A rack panel's case needs its underside closed by a part that also passes the load of two drawer slides into the cover around it. From the panel's centre line, middle height and the front face of its rack ears, the cover offers flat seats 11 mm across, 410.8 mm apart, at middle height and 44, 126 and 208 mm back on both sides, with one more at 236 mm on the right for an earth screw; M4 screws go through the others into the slides inside, with up to 80 N at a screw. The drawer's underside runs 19.8 mm below the middle, a flange on its front reaches 27.5 mm back at 21 mm below, the cover ends 247.5 mm back, nothing may hang lower than 21.8 mm, and 4,000 are made a year for dry rooms.

Between the moving drawer and the lowest permitted point there are 2.0 mm. A floor of 1.0 mm steel with its underside at 21.6 mm leaves 0.8 mm of air under the drawer and 0.2 mm below, but only while it is flat. Under its own weight of 0.000077 N/mm² it sags 0.000077 × 410.8⁴ / (32 × 210,000 × 1³) = 0.33 mm in the middle even if its sides are held rigidly, and up to five times that if they give. Bent square, it would therefore hang at least 0.1 mm too low.

So both sides are bent 0.4° past square, leaning inward. The screws pull them upright against the seats and bow the floor up, by at most 410.8 × 0.0070 / 4 = 0.72 mm before sag. With the sides held rigidly, 0.72 - 0.33 = 0.39 mm of that remains: the middle of the underside lies at 21.2 mm, with 0.4 mm of air under the drawer. If the sides give, it lies lower.

The bends need care, as each 0.1° moves the middle by 0.18 mm, and the usual tolerance of 0.5° would move it by 0.9 mm. The brake is therefore set on a first piece of each batch of sheet, until the middle lies near 21.4 mm; the batch must then repeat within 0.2°. On the first piece, screwed into its cover, the floor's underside must lie between 21.0 and 21.8 mm below the middle height all over.

The piece is a plain U of DC01, 410.8 mm over its sides, so that it drops between the cover's seats. The sides rise to 7 mm above the middle, enough to back the whole 11 mm seat, and stop there to save steel. Seven 4.5 mm holes take the screws. At 80 N, bearing is 80 / (4 × 1) = 20 MPa, so 1.0 mm is ample.

The floor starts 28 mm back, 0.5 mm behind the drawer's front flange. Holes and outline are punched on the turret, then two bends finish it. As an open shape it takes powder everywhere. At the earth screw that would be a fault: the coat would insulate the base from the cover and from the earth terminal, which lies on the base's inner face. That face is therefore masked 12 mm across round the hole at 236 mm before coating. The terminal then lies on bare steel, and its screw leads on to the cover, where a toothed nut bites through the coat.

The model, in CadQuery, shows the base free, before the screws pull its sides upright:

```python
"""Base."""

import cadquery as cq

CASE_T = 1  # steel sheet of the case; bent at an inside radius of one thickness
M4_CLEAR = 4.5
CASE_W = 420
CASE_REAR = 247.5
DIMPLE_H = 3.6
BASE_W, BASE_Y, BASE_LOW, BASE_TOP = CASE_W - 2 * (CASE_T + DIMPLE_H), 28, -21.6, 7
LEAN = 0.007  # sides bent 0.4 degrees past square: the screws pull them upright, which bows the floor up
EARTH_Y = 236  # the inner face is masked 12 across round this hole before coating
CASE_SCREWS = (44, 126, 208)
DIMPLES = [(s, y) for s in (-1, 1) for y in CASE_SCREWS] + [(1, EARTH_Y)]  # side, y

length, height = CASE_REAR - BASE_Y, BASE_TOP - BASE_LOW


def trough(wide, low):
    """Solid that is so wide at its underside, and whose sides lean inward."""
    top = wide / 2 - LEAN * height
    return (
        cq.Workplane("XZ", origin=(0, BASE_Y, low))
        .polyline([(-wide / 2, 0), (wide / 2, 0), (top, height), (-top, height)])
        .close()
        .extrude(-length)
    )


inside = (
    trough(BASE_W - 2 * CASE_T * (1 + LEAN), BASE_LOW + CASE_T)
    .edges("|Y and <Z")
    .fillet(CASE_T)
)
base = (
    trough(BASE_W, BASE_LOW)
    .edges("|Y and <Z")
    .fillet(2 * CASE_T)
    .cut(inside)
)

for side in (-1, 1):
    holes = (
        cq.Workplane("YZ")
        .pushPoints([(y, 0) for s, y in DIMPLES if s == side])
        .circle(M4_CLEAR / 2)
        .extrude(side * BASE_W)
    )
    base = base.cut(holes)

result = base
```
